- First pinion of a servo's gear train, on the shaft of a small DC motor. 20,000 a year.
- Datum: the motor's mounting face, z along the shaft.
- Shaft: 1.0 mm, knurled, ending at z = 2.7. The pinion is pressed on before the motor is fitted, and must then pass a 4.0 mm hole in a wall from z = 0 to 1.2. The motor's own boss reaches z = 1.0.
- It drives a wheel of 28 teeth, module 0.3, 25°, shift −0.15, centres 5.4, at z = 1.5 to 2.4. Ratio 3.5:1.
- Another wheel's rim passes 0.7 mm from the shaft's axis, from z = 4.6 up.
- Torque 6.3 mN·m at stall; up to 25,600 rpm, greased.

Eight teeth give 3.5:1 with the 28-tooth wheel. Shifted out by 0.15 and slightly topped, the pinion is 3.06 mm across, so it passes the 4 mm hole already fitted to the motor.

The core is small: 1.74 mm at the roots around a 1 mm shaft. The bore is 0.95 mm, so the shaft's knurl cuts into it and carries the torque, with about 0.4 mm of wall under each root. That calls for a metal softer than the shaft, and brass C360 is; it also turns and hobs easily. The tooth load is only 6.3 / 1.2 = 5.3 N, about 65 MPa at the root.

It is 1.5 mm long. Pressed flush with the shaft's end it spans z = 1.2 to 2.7, and overlaps the wheel by 0.3 mm on both sides.

The end that goes on first is countersunk by 0.2 mm, to centre the pinion before the knurl bites.

The model, in OpenSCAD:

```openscad
/*
Motor pinion. The countersunk end goes on the shaft first.

Drawn the other way up from the brief: z = 0 here is the end flush with the shaft's, at 2.7 from the motor's face, and z runs towards the motor.
*/

$fn = 96;
eps = 0.01;

MODULE = 0.3;
TEETH = 8;
// pinions are shifted out and topped, wheels shifted in
SHIFT = 0.15;
TOPPING = 0.05;
PRESSURE_ANGLE = 25;

MOTOR_PINION_FACE = 1.5;
MOTOR_PINION_BORE = 0.95;  // the knurl of the motor shaft cuts into this bore
MOTOR_PINION_SINK = 0.2;

function polar(radius, angle) = radius * [cos(angle), sin(angle)];

function tip_d(m, teeth, shift) = m * (teeth + 2 + 2 * shift - (shift > 0 ? 2 * TOPPING : 0));

function root_d(m, teeth, shift) = m * (teeth - 2.5 + 2 * shift);

// Centre of the circle through three points
function arc_centre(a, b, c) =
    let (u = b - a, v = c - a, uu = u * u, vv = v * v)
    a + [v.y * uu - u.y * vv, u.x * vv - v.x * uu] / (2 * cross(u, v));

// Points of the arc from a through b to c, less than half a turn
function arc(a, b, c, steps = 12) =
    let (
        o = arc_centre(a, b, c),
        from = a - o,
        to = c - o,
        first = atan2(from.y, from.x),
        sweep = atan2(cross(from, to), from * to)
    )
    [for (i = [0:steps]) o + polar(norm(from), first + sweep * i / steps)];

// Involute teeth, the first on +x
module teeth_sketch(m, teeth, shift, angle = PRESSURE_ANGLE) {
    base = m * teeth * cos(angle) / 2;
    root = root_d(m, teeth, shift) / 2;
    top = tip_d(m, teeth, shift) / 2;
    start = max(base, root);
    thickness = PI / 2 + 2 * shift * tan(angle);

    // Half the angle that a tooth spans at a radius
    function half(radius) =
        let (roll = acos(min(base / radius, 1)))
        (thickness / teeth + tan(angle) - tan(roll)) * 180 / PI - angle + roll;

    middle = (start + top) / 2;
    tooth = concat(
        start > root ? [polar(root, -half(start))] : [],
        arc(polar(start, -half(start)), polar(middle, -half(middle)), polar(top, -half(top))),
        [[top, 0]],
        arc(polar(top, half(top)), polar(middle, half(middle)), polar(start, half(start))),
        start > root ? [polar(root, half(start))] : []
    );

    polygon([
        for (k = [0:teeth - 1])
            let (c = cos(k * 360 / teeth), s = sin(k * 360 / teeth))
            for (p = tooth) [c * p.x - s * p.y, s * p.x + c * p.y]
    ]);
}

// Through bore with a 90 degree countersink at the top
module countersunk_bore() {
    r = MOTOR_PINION_BORE / 2;
    rotate_extrude()
        polygon([
            [0, -eps],
            [r, -eps],
            [r, MOTOR_PINION_FACE - MOTOR_PINION_SINK],
            [r + MOTOR_PINION_SINK + eps, MOTOR_PINION_FACE + eps],
            [0, MOTOR_PINION_FACE + eps]
        ]);
}

module pinion() {
    difference() {
        linear_extrude(height = MOTOR_PINION_FACE)
            teeth_sketch(MODULE, TEETH, SHIFT);
        countersunk_bore();
    }
}

pinion();
```
